- Dark rear face of a serving robot's column, running on under the eave above the top tray.
- Datum: floor and mid-plane; y rearward, z up, mm.
- Two aluminium uprights: x ±60, rear faces y -208, tops at z 1122.
- White front shell: edge at y -219. Eave cover: seam rises from y -219, z 1020 to y -31, z 1238, the cover's top. A base cover ends at z 380.
- Tray tongues, 24 x 8, pass at x ±60, z 476.5, 699.5 and 943.5; leads beside them at x ±90, and at x 22 for the middle tray. Foam seals press on a face at y -205.
- Gussets 8 thick pass at x ±60, z 863 to 885; sensor leads at x ±90, z 927.
- Stop button: 16 mm thread, z 1215, facing rearward at y -20, pressed with 80 N.
- Steel ears with M4 threads: x ±48, y -64, z 1188.5.
- A camera looks down from the eave.
- Spills; 2,000 a year.

One moulding covers column and eave underside, with no seam between them. It is ABS with a 2.7 wall, drawn fore and aft.

It is about 860 tall and fixed to aluminium. Over the 370 between the lower and middle screws, ABS outgrows the metal by about 0.4 mm for 20 degrees. The middle pair of M4 screws therefore places it; the upper and lower pairs sit in upright slots with 1.5 of play each way.

The stop button would flex a free tip. Two wells, 14 across, run from under the eave to the steel ears and carry the 80 N there. Their holes are slotted too.

Windows for the tongues are 25 x 9, small enough for a seal to close round them. Raised collars round the two sensor-lead openings turn drips aside. The camera's bed runs out forward into the slope, so it makes no undercut; its slanted holes are drilled afterwards.

CAD program (CadQuery, mm):

```python
"""Column liner."""

import math
import cadquery as cq

WALL = 3  # large shells
LINER_WALL = 2.7  # the column's liner
THIN = 2.5  # small shells
SEAM = 0.4  # gap between neighbouring covers
SMALL_CORNER = 0.7
LEAN = math.tan(math.radians(2))  # draft where a shell meets its parting
DRAFT = 1  # bosses, ribs and wells
FAR = 320  # beyond the liner in plan
M3_CLEAR = 3.4
M4_CLEAR = 4.5
SPRUE_HOLE = 10  # where a sprue is drilled out
FRONT = [(180, 238, 1, -278, 0.66), (260, 237, 1, -280, 0.66), (470, 232, 1, -279, 0.66), (700, 219, 1, -270, 0.66), (950, 205, 1, -261, 0.66), (1145, 184, 1, -254, 0.66)]
COLUMN_SEAM, COLUMN_FACE = -219, -205  # y of the white shell's edge, and of the dark face
WELL_TOP = 380
WELL_SEAM, WELL_FACE = -217, -203.5  # the same two at the top of the well
EAVE_UNDER = [(1020, COLUMN_SEAM, -202, 122, 24), (1050, -215, -193, 120, 32), (1085, -198, -177, 118, 42), (1110, -177, -159, 115, 48), (1135, -151, -130, 112, 54), (1160, -118, -92, 108, 60), (1185, -80, -50, 102, 66), (1205, -54, -17, 96, 70), (1222, -39, -10, 90, 68), (1244, -28, -9, 83, 64)]
EAVE_TOP = 1238
EAVE_TIP = -20
EAVE_ROUND = 6
RAIL_D = 20
RAIL_X = 60
UPRIGHT_Y = COLUMN_FACE - WALL - RAIL_D / 2
UPRIGHT_BACK = UPRIGHT_Y + RAIL_D / 2
LINER_SCREWS = (420, 790, 980)
LINER_PLAY = (1.5, 0, 1.5)
TRAY_T = 14
TRAY_TOPS = (484, 707, 951)
FRAME_T, FRAME_ARM = 8, 24
TRAY_LEADS = (-90, 22, 90)
GUSSET_SCREW = -77
STOP_Z = 1215
EAR_X = 48
EAR_Y = -64
EAR_Z = 1188.5
EAR_WELL, EAR_PLAY = 14, 1.5  # the screws into the steel ears sit in upright slots, in wells under the eave
EAVE_CAMERA = cq.Location((0, -48, 1182), (10, 0, 0))
CAMERA_SCREWS, LENS_D = 22, 8
SIDES = (-1, 1)


def between(rows, t):
    """The values of rows at t (their first column), on curves that pass through them and never overshoot."""
    k = max(0, min(len(rows) - 2, sum(r[0] <= t for r in rows) - 1))
    h = rows[k + 1][0] - rows[k][0]
    u, out = (t - rows[k][0]) / h, []
    for c in range(1, len(rows[0])):
        rates = [(b[c] - a[c]) / (b[0] - a[0]) for a, b in zip(rows, rows[1:])]
        slopes = [rates[0], *(2 * p * q / (p + q) if p * q > 0 else 0 for p, q in zip(rates, rates[1:])), rates[-1]]
        out.append((1 + 2 * u) * (1 - u) ** 2 * rows[k][c] + u * (1 - u) ** 2 * h * slopes[k] + u * u * (3 - 2 * u) * rows[k + 1][c] + u * u * (u - 1) * h * slopes[k + 1])
    return out


def steep(rows, t, column):
    """How much wider than the wall a level section cuts it, where that column slopes."""
    return math.hypot(1, (between(rows, t + 3)[column] - between(rows, t - 3)[column]) / 6)


def spread(a, b, count):
    return [a + (b - a) * k / (count - 1) for k in range(count)]


def root(f, a, b):
    """Where f changes its sign between a and b."""
    for _ in range(36):
        a, b = ((a + b) / 2, b) if (f((a + b) / 2) > 0) == (f(a) > 0) else (a, (a + b) / 2)
    return a


def quadrant(a, base, crown, full, flat=0.0, lean=LEAN):
    """Bezier points of a rounded corner, from the side (a, base) to the crown (flat, crown)."""
    return [(a, base), (a - lean * full * abs(crown - base), base + full * (crown - base)), (flat + full * (a - flat), crown), (flat, crown)]


def on_bezier(points, t):
    weights = ((1 - t) ** 3, 3 * t * (1 - t) ** 2, 3 * t * t * (1 - t), t ** 3)
    return [sum(w * p[c] for w, p in zip(weights, points)) for c in (0, 1)]


def width_at(corner, y):
    return on_bezier(corner, root(lambda t: on_bezier(corner, t)[1] - y, 0, 1))[0]


def half_width(rows, y, z):
    return width_at(quadrant(*between(rows, z)), y)


def dee(corner, z):
    """A level D-shaped section: the corner, its mirror image, and a straight back."""
    right = [cq.Vector(x, y, z) for x, y in corner]
    left = [cq.Vector(-x, y, z) for x, y in corner[::-1]]
    return cq.Wire.assembleEdges([
        cq.Edge.makeBezier(right),
        cq.Edge.makeLine(right[-1], left[0]),
        cq.Edge.makeBezier(left),
        cq.Edge.makeLine(left[-1], right[0]),
    ])


def pad(plane, w, h, r, length, draft):
    """A rounded rectangle, drawn from the plane along its normal; with draft it widens as it goes."""
    grow = length * math.tan(math.radians(draft))
    near = cq.Sketch().rect(w, h).vertices().fillet(r)
    far = cq.Sketch().rect(w + 2 * grow, h + 2 * grow).vertices().fillet(r + grow)
    return cq.Workplane(plane).placeSketch(near, far.moved(cq.Location((0, 0, length)))).loft(ruled=True)


def slot(at, d, play, length):
    """A peg from at along y that is drawn out by play, up and down."""
    start = cq.Workplane("ZX", origin=at)
    return (start.slot2D(d + 2 * play, d) if play else start.circle(d / 2)).extrude(length)


def frame_z(top):
    """The height of the middle of a tray's frame."""
    return top - TRAY_T + THIN + FRAME_T / 2


EAR_SEATS = [(s * EAR_X, EAR_Y + LINER_WALL, EAR_Z) for s in SIDES]


def ear_wells(wall=0.0):
    """Sunk screw seats that open along y; with wall, the bosses that they make on the inside."""
    r, depth = EAR_WELL / 2 + wall, EAVE_TIP - EAR_Y
    wells = [
        cq.Solid.makeCone(r, r + depth * math.tan(math.radians(DRAFT)), depth, cq.Vector(x, y - wall, z), cq.Vector(0, 1, 0))
        for x, y, z in EAR_SEATS
    ]
    if not wall:
        wells = [cq.Workplane(obj=well).faces("<Y").edges().fillet(SMALL_CORNER).val() for well in wells]
    return cq.Workplane().newObject(wells)


LINER_ROWS = [
    (z, y, face, half_width(FRONT, y, z) - 1, 22)
    for z, y, face in (
        (WELL_TOP - 20, -215, -202),
        (WELL_TOP, WELL_SEAM, WELL_FACE),
        (410, -218.5, COLUMN_FACE),
        *[(z, COLUMN_SEAM, COLUMN_FACE) for z in (440, 600, 800, 975)],
    )
] + EAVE_UNDER


def liner_body(wall=0.0):
    """The dark face of the column, which runs on under the eave to its tip."""
    rows, wires, z = LINER_ROWS, [], WELL_TOP - 3 - bool(wall)
    while z < EAVE_TOP + 14:
        base, face, a, corner = between(rows, z)
        wires.append(dee(quadrant(a - wall * steep(rows, z, 2), base - 2 - bool(wall), face - wall * steep(rows, z, 1), 0.6, a - corner, 0.12), z))
        z += between([(WELL_TOP - 5, 22), (550, 60), (800, 60), (1000, 24), (1120, 11), (1300, 9)], z)[0]
    tip = (
        cq.Workplane("YZ", origin=(-FAR, 0, 0))
        .polyline([(-FAR, 0), (EAVE_TIP - wall, 0), (EAVE_TIP - wall, EAVE_TOP - wall - 0.6), (-FAR, EAVE_TOP - wall + 12)])
        .close()
        .extrude(2 * FAR)
        .edges("|X")
        .fillet(EAVE_ROUND - wall)
    )
    # it runs out forward into the slope, the way the mould draws
    pod = pad(cq.Plane(EAVE_CAMERA * cq.Location((0, -3, wall))), 44 - 2 * wall, 28 - 2 * wall, 6 - wall, 14, 14)
    return cq.Workplane(obj=cq.Solid.makeLoft(wires)).union(pod).intersect(tip).cut(ear_wells(wall))


def eave_seam(gap):
    return [(between(LINER_ROWS, z)[0] + gap, z) for z in spread(EAVE_UNDER[0][0], EAVE_UNDER[-1][0], 15)]


def liner_side():
    """The liner's side view (y, z), drawn right through the robot."""
    eave = eave_seam(SEAM)
    return (
        cq.Workplane("YZ", origin=(-FAR, 0, 0))
        .moveTo(WELL_SEAM + SEAM, WELL_TOP + SEAM)
        .spline([(-218.5 + SEAM, 410), (COLUMN_SEAM + SEAM, 440)], includeCurrent=True)
        .lineTo(*eave[0])
        .spline(eave[1:], includeCurrent=True)
        .lineTo(0, EAVE_UNDER[-1][0])
        .lineTo(0, WELL_TOP + 4)
        .close()
        .extrude(2 * FAR)
    )


def is_well_root(edge):
    """Whether an edge is an inside corner between a screw well's boss and the liner's wall."""
    start = edge.startPoint()
    reach = math.hypot(abs(start.x) - EAR_X, start.z - EAR_Z)
    return (
        edge.geomType() not in ("LINE", "CIRCLE")
        and EAR_WELL / 2 + 1 < reach < EAR_WELL / 2 + LINER_WALL + 1
        and abs(edge.Center().z - EAR_Z) < EAR_WELL
        and edge.Center().z < EAR_Z + EAR_WELL / 2  # not the boss's outside corner at the seam
    )


LINER_SEATS = [(s * RAIL_X, COLUMN_FACE, z) for s in SIDES for z in LINER_SCREWS]
LINER_SLOTS = list(zip(LINER_SEATS, LINER_PLAY * 2))
LINER_SPRUE = (0, COLUMN_FACE, TRAY_TOPS[2] + GUSSET_SCREW)
EAVE_CAMERA_HOLES = [(-CAMERA_SCREWS / 2, M3_CLEAR), (0, LENS_D + 0.5), (CAMERA_SCREWS / 2, M3_CLEAR)]
SENSOR_WAYS = [(x, TRAY_TOPS[2] - TRAY_T - 10, 8, 10) for x in TRAY_LEADS[::2]]  # under the top tray: x, z, width and height


def liner_windows():
    """For the trays' tongues, gussets and leads. Each lies behind a tray's seal or in its shelter."""
    spots = [(s * RAIL_X, frame_z(top), FRAME_ARM + 1, FRAME_T + 1) for top in TRAY_TOPS for s in SIDES] + [(x, frame_z(top), 8, FRAME_T) for top in TRAY_TOPS for x in TRAY_LEADS[::2]]
    spots += [(TRAY_LEADS[1], frame_z(TRAY_TOPS[1]), 8, FRAME_T)] + [(s * RAIL_X, TRAY_TOPS[2] + GUSSET_SCREW, FRAME_T + 1, 24) for s in SIDES] + SENSOR_WAYS
    return [cq.Workplane("XZ", origin=(x, COLUMN_FACE + 2, z)).rect(w, h).extrude(7) for x, z, w, h in spots]


liner = liner_body().cut(liner_body(LINER_WALL)).intersect(liner_side())
liner = liner.edges().filter(is_well_root).fillet(SMALL_CORNER)  # the roots of the screw wells

for (x, _, z), play in LINER_SLOTS:
    liner = liner.union(slot((x, UPRIGHT_BACK, z), 14, play, 1.5))

# drip collars
for x, z, w, h in SENSOR_WAYS:
    plane = cq.Plane.named("XZ", (x, COLUMN_FACE + 2, z))
    liner = liner.union(pad(plane, w + 5, h + 5, 2, 3, 3).cut(pad(plane, w + 2, h + 2, 1, 3, -3)))

# upright slots for M4
for (x, y, z), play in LINER_SLOTS + [(p, EAR_PLAY) for p in EAR_SEATS]:
    liner = liner.cut(slot((x, y - WALL - 1, z), M4_CLEAR, play, WALL + 2))

for (x, y, z), d in (((0, EAVE_TIP, STOP_Z), 16.2), (LINER_SPRUE, SPRUE_HOLE)):
    liner = liner.cut(cq.Workplane("XZ", origin=(x, y + 1, z)).circle(d / 2).extrude(WALL + 2))

for window in liner_windows():
    liner = liner.cut(window)

# flat seats for the screws' heads
for seat, play in LINER_SLOTS:
    liner = liner.cut(slot(seat, 10, play, 1))

for x, d in EAVE_CAMERA_HOLES:
    liner = liner.cut(cq.Workplane(cq.Plane(EAVE_CAMERA * cq.Location((x, 0, -1)))).circle(d / 2).extrude(5))

result = liner
```
